Small ball links connect a wearer's fingers to a control glove. Beside each ball stand two M2 screws, used as posts, which stop the link's swing. They are rooted in acrylic and need support at their outer ends.

- Datum: the axis of the ball's own M2 screw, whose head clamps this part on the ball's collar, 6 mm above the acrylic.
- Posts: at 4.8 mm to either side and 1.5 mm toward the link.
- The nearest post's head begins 8 mm above the acrylic.
- In use, the link presses a post with up to 49 N, 3 mm above the acrylic.
- The link leans up to 22 degrees toward this part, so on its side stay within 4.5 mm of the datum.
- Sweat, indoors.
- 9,000 a year.

Only 2 mm is free under the nearest post's head, which rules out a plate in thick plastic. Stainless sheet of 0.8 mm fits with 1.2 mm to spare and stands up to sweat.

The link presses midway between acrylic and plate, so the plate takes about half of the 49 N. On a 2 mm screw in 0.8 mm of steel, 25 / 1.6 is 16 MPa, which is little. What counts is that each post is now held at both ends and no longer levers on its thread in the acrylic.

The outline is a triangle round the three holes, rounded at 2.4 mm. That leaves 1.35 mm of metal outside each post and ends 3.9 mm from the datum on the link's side. The holes are 2.1 mm, close on the screws.

At 9,000 a year a simple die pays: pierce three holes, then blank. Each hole is more than twice as wide as the sheet is thick, so the punches last.

The part in OpenSCAD (millimetres):

```openscad
// Anchor plate.

$fn = 96;

M2_CLOSE = 2.1;                 // for the balls' screws, and for the posts in the anchor plates
POST_PITCH = 9.6;
POST_OFFSET = 1.5;
ANCHOR_POSTS = [[-POST_PITCH / 2, POST_OFFSET], [POST_PITCH / 2, POST_OFFSET]];
ANCHOR_CORNERS = [[0, -1], ANCHOR_POSTS[1], ANCHOR_POSTS[0]];
ANCHOR_T = 0.8;
ANCHOR_R = 2.4;

eps = 0.01;

module plate() {
    difference() {
        linear_extrude(height = ANCHOR_T)
            hull()
                for (p = ANCHOR_CORNERS)
                    translate(p) circle(r = ANCHOR_R);
        for (p = concat([[0, 0]], ANCHOR_POSTS))
            translate([p[0], p[1], -eps])
                cylinder(h = ANCHOR_T + 2 * eps, d = M2_CLOSE);
    }
}

plate();
```
